- Lies between the underside of a robot's cast base and the sheet cover that shuts its wiring room.
- Datum: the centre of the round opening.
- Milled seat in the base: from 472 mm, the opening, to 532 mm diameter.
- Cover: a flat steel disc of 526 mm, 3 mm thick.
- Sixteen M6 screws on a 500 mm circle, the first at 11.25°.
- From the seat to the workshop floor there are 13 mm, which gasket, cover and 6 mm screw heads share.
- The floor may be wet or oily; the room must stay dry to IP54.
- Quantity: 300 a year.

The screws stand 98 mm apart and the cover is only 3 mm thick, so it will bow a little between them. The rubber has to follow that, and I take 2 mm. With cover and screw heads that makes 11 of the 13 mm, so nothing touches the floor.

NBR stands the oil that collects under a machine. The ring runs from 472 to 526 mm, flush with the opening and the cover's rim. The band is 27 mm wide, and the 6.6 mm holes leave about 10 mm of rubber on each side.

It is laser cut from sheet in one piece. A ring joined from segments would save sheet, but each joint would be a possible leak in a place that can be inspected only when the robot is lifted.

The part in FreeCAD (millimetres):

```python
"""Bottom gasket."""

import math
import FreeCAD as App
import Part
from FreeCAD import Vector

CLEARANCE = {3: 3.4, 4: 4.5, 5: 5.5, 6: 6.6, 8: 9, 10: 11, 12: 13.5, 16: 17.5}


def polar(r, angle):
    return Vector(r * math.cos(math.radians(angle)), r * math.sin(math.radians(angle)), 0)


def ring(r, count, start=0.0):
    return tuple(polar(r, start + k * 360 / count) for k in range(count))


GASKET_T = 2
MANHOLE_R = 236
BOTTOM_COVER_R = 263
BOTTOM_SCREW_HOLES = (ring(250, 16, 11.25), CLEARANCE[6])

spots, d = BOTTOM_SCREW_HOLES
sheet = Part.makeCylinder(BOTTOM_COVER_R, GASKET_T)
window = Part.makeCylinder(MANHOLE_R, 3 * GASKET_T, Vector(0, 0, -GASKET_T))
holes = [Part.makeCylinder(d / 2, 3 * GASKET_T, spot - Vector(0, 0, GASKET_T)) for spot in spots]

result = sheet.cut([window] + holes)
Part.show(result)
```
